Cold refrigerant, part liquid and part gas and at times close to 0 °C, comes down from a tee below a chiller's expansion valve and has to enter the evaporator's lower port. The port is a level stainless steel socket; measured from the centre of its mouth, the tee's mouth lies 28 mm in front and 55 mm higher and opens straight down, and both sockets are 16 mm in bore and 12 mm deep. The low-pressure side is rated at 30 bar, foam tape will be wound round the pipe against dew, and 1,500 pipes a year are required.

The flow turns once, from straight down to level, so the pipe is one square bend between two straight ends. I use copper tube of 15.88, which fits both sockets; silver alloy brazes it to the stainless port as well as to the tee.

The short distance to the port decides the bend. The pipe's upright axis stands only 28 in front of the mouth, so a centre-line radius over 28 would curve inside the socket. I take 24, about one and a half diameters. That leaves 4 of straight tube outside the port and the full 12 inside it. The upright end has 43 of straight tube, 12 of it in the tee.

A bent tube also gives the tape a smooth surface, where an elbow would add two more joints and two steps.

The wall is 1: at 30 bar, 3.0 × 13.88 / (2 × 1) = 21 MPa, low enough for copper softened by brazing.

The part in build123d (millimetres):

```python
"""Feed line.

The centre of the port's mouth lies at (640, -123, 133); x runs into the port, and z up.
"""

from build123d import *

DOWN = (0, 0, -1)
LEFT = (0, 1, 0)
CUT = Mode.SUBTRACT
EVAP_Y = -159
EVAP_Z = 254.5
PORT_U = 36
PORT_V = 121.5
STUB_END = 640
SOCKET = 12
GAS_Y = EVAP_Y + PORT_U
LOW_PORT = EVAP_Z - PORT_V
VALVE_X = 612
LIQUID_Z = 272
PIPE_D = 15.88
TEE_SEAT = 9
TEE_PITCH = 46


def piped(points, d, wall, r):
    """A tube along a line of points, with bends of radius r."""
    with BuildLine() as path:
        FilletPolyline(*points, radius=r) if len(points) > 2 else Line(*points)
    with BuildSketch(Plane(points[0], z_dir=Vector(points[1]) - Vector(points[0]))) as section:
        Circle(d / 2)
        if wall:
            Circle(d / 2 - wall, mode=CUT)
    sweep(section.sketch, path.wire())


VALVE_OUT = 38


def in_tee(at, way):
    """Where the tube ends that leaves a tee that way."""
    return tuple(Vector(at) + Vector(way) * TEE_SEAT)


FEED_TAP = ((VALVE_X, GAS_Y, LIQUID_Z - VALVE_OUT + SOCKET + TEE_SEAT - TEE_PITCH), LEFT)
FEED_LINE = ([(STUB_END + SOCKET, GAS_Y, LOW_PORT), (VALVE_X, GAS_Y, LOW_PORT), in_tee(FEED_TAP[0], DOWN)], PIPE_D, 1, 24)
line = FEED_LINE

with BuildPart() as tube:
    piped(*line)

result = tube.part
```
